- Carries a drone's rotor motor, and encloses and cools the speed controller under it.
- Datum: motor axis; x outward along the arm; mm.
- Motor above: 76 base, 28 spigot 1.2 deep, four M4 threads on a 40 circle at 45°. Its 102 rotor starts 6 above the base. Its plug comes down at x −42 through a 13 × 28 panel seal.
- Controller: 9 thick, x −75 to 20, 48 wide, cooled through its top; screw holes at (−26, ±20) and (6, ±20). Two capacitors rise 6.2 above that face, x −74 to −59, y ±15.
- Below: a flat cover with M3 screws at x −64, −33 and −2, y ±29.3, and x 27, y ±28.1. Its 2 mm foam gasket should be squeezed to 1.4.
- Leads leave through the cover at x 34.5.
- Load: 215 N up, 9 N m.
- Driving spray; 960 a year.

Heat and thrust share one path here, so the housing is one piece of 6061, milled from below and then from above. The controller is screwed flat under a 4 mm roof, with the motor on top.

The body is 15.5 mm high, which leaves 11.5 inside for the 9 mm controller and its leads. The capacitors need more, so the inboard end rises to 25.5 mm, with 1.8 mm over them. This hump stops at x −55, 4 mm short of the rotor. Seven grooves, 3.6 wide and 3 deep, give its top more cooling surface.

The motor's screws come from inside and are countersunk, so the controller can lie over them. A 28.1 mm recess centres the spigot.

Walls are 3 mm, with bosses for the eight cover screws. Round each screw a pad stands 1.4 mm proud. The pads meet the cover metal to metal, which sets the foam's squeeze and keeps thrust out of it. The inside corners' 3.4 mm radius suits a stout cutter.

The model, in CadQuery:

```python
"""Controller housing."""

import cadquery as cq

GASKET_SET = 1.4
HOUSING_FROM, HOUSING_TO, HOUSING_WIDTH, HOUSING_NOSE_R, HOUSING_TAIL_R = -80, 46, 68, 26, 10
HOUSING_HEIGHT, HOUSING_WALL, HOUSING_ROOF = 15.5, 3, 4
HOUSING_SCREWS, HOUSING_BOSS_R, POCKET_R = [(x, s * y) for x, y in ((-64, 29.3), (-33, 29.3), (-2, 29.3), (27, 28.1)) for s in (-1, 1)], 4.8, 3.4
HUMP_TO, HUMP_HEIGHT, HUMP_ROOM, HUMP_ROOM_WIDTH = -55, 25.5, 19.5, 40
FINS, FIN_PITCH, FIN_GAP, FIN_DEPTH = 7, 7, 3.6, 3
GASKET_STOP_D = 5.2
CONTROLLER_SCREWS = [(x, y) for x in (-26, 6) for y in (-20, 20)]
PHASE_X = -42
PHASE_SLOT = (13, 28)
MOTOR_CIRCLE = 40
MOTOR_SPIGOT = 28
PITCH = {3: 0.5, 4: 0.7, 5: 0.8, 6: 1, 8: 1.25}
TAP_DRILL = {3: 2.5, 4: 3.3, 5: 4.2}
CLEAR = {3: 3.4, 4: 4.5, 5: 5.5, 8: 9}


def block(x0, x1, y0, y1, z0, z1):
    return cq.Workplane("XY", origin=(x0, y0, z0)).box(x1 - x0, y1 - y0, z1 - z0, centered=False)


def window(x0, x1, y0, y1, radius):
    return block(x0, x1, y0, y1, 0, HUMP_ROOM).edges("|Z").fillet(radius)


def from_below(z):
    """A workplane at height z whose holes go upwards."""
    return cq.Workplane(cq.Plane(origin=(0, 0, z), xDir=(1, 0, 0), normal=(0, 0, -1)))


def housing_outline(height, inset=0):
    half_width = HOUSING_WIDTH / 2 - inset
    return (
        block(HOUSING_FROM + inset, HOUSING_TO - inset, -half_width, half_width, 0, height)
        .edges("|Z and >X").fillet(HOUSING_NOSE_R - inset)
        .edges("|Z and <X").fillet(HOUSING_TAIL_R - inset)
    )


def housing_pocket():
    """The room that a cutter leaves inside the wall and round the screws' bosses."""
    bosses = cq.Workplane("XY").pushPoints(HOUSING_SCREWS).circle(HOUSING_BOSS_R + POCKET_R).extrude(HOUSING_ROOM)
    return (
        housing_outline(HOUSING_ROOM, HOUSING_WALL + POCKET_R)
        .cut(bosses)
        .faces(">Z").wires().toPending()
        .offset2D(POCKET_R)
        .extrude(-HOUSING_ROOM, combine=False)
    )


HOUSING_ROOM = HOUSING_HEIGHT - HOUSING_ROOF
PHASE_WINDOW = (PHASE_X - PHASE_SLOT[0] / 2, PHASE_X + PHASE_SLOT[0] / 2, -PHASE_SLOT[1] / 2, PHASE_SLOT[1] / 2)
HUMP_POCKET = (HOUSING_FROM + HOUSING_WALL + 1, HUMP_TO - HOUSING_WALL, -HUMP_ROOM_WIDTH / 2, HUMP_ROOM_WIDTH / 2)


def make_controller_housing():
    """Carries the motor, and cools the speed controller that is screwed under its roof. It stands on eight pads, which set the gasket's squeeze."""
    pads = cq.Workplane("XY").pushPoints(HOUSING_SCREWS).circle(GASKET_STOP_D / 2).extrude(-GASKET_SET)
    fin_gaps = (
        cq.Workplane("XY", origin=(0, 0, HUMP_HEIGHT))
        .rarray(1, FIN_PITCH, 1, FINS)
        .rect(-3 * HOUSING_FROM, FIN_GAP)
        .extrude(-FIN_DEPTH)
    )
    housing = (
        housing_outline(HUMP_HEIGHT)
        .union(pads)
        .cut(block(HUMP_TO, HOUSING_TO, -HOUSING_WIDTH, HOUSING_WIDTH, HOUSING_HEIGHT, HUMP_HEIGHT))
        .cut(housing_pocket())
        .cut(window(*HUMP_POCKET, POCKET_R))
        .cut(window(*PHASE_WINDOW, POCKET_R))
        .cut(fin_gaps)
    )
    # threads stand at their major diameter
    return (
        housing
        .copyWorkplane(from_below(-GASKET_SET))
        .pushPoints(HOUSING_SCREWS).hole(TAP_DRILL[3], 8 + 3 * PITCH[3])
        .copyWorkplane(from_below(-GASKET_SET))
        .pushPoints(HOUSING_SCREWS).hole(3, 8)
        .copyWorkplane(from_below(HOUSING_ROOM))
        .polarArray(MOTOR_CIRCLE / 2, 45, 360, 4).cskHole(CLEAR[4], 9.2, 90)
        .copyWorkplane(from_below(HOUSING_ROOM))
        .pushPoints(CONTROLLER_SCREWS).hole(3)
        .copyWorkplane(cq.Workplane("XY", origin=(0, 0, HOUSING_HEIGHT)))
        .pushPoints([(0, 0)]).hole(MOTOR_SPIGOT + 0.1, 1.5)
    )


result = make_controller_housing()
```
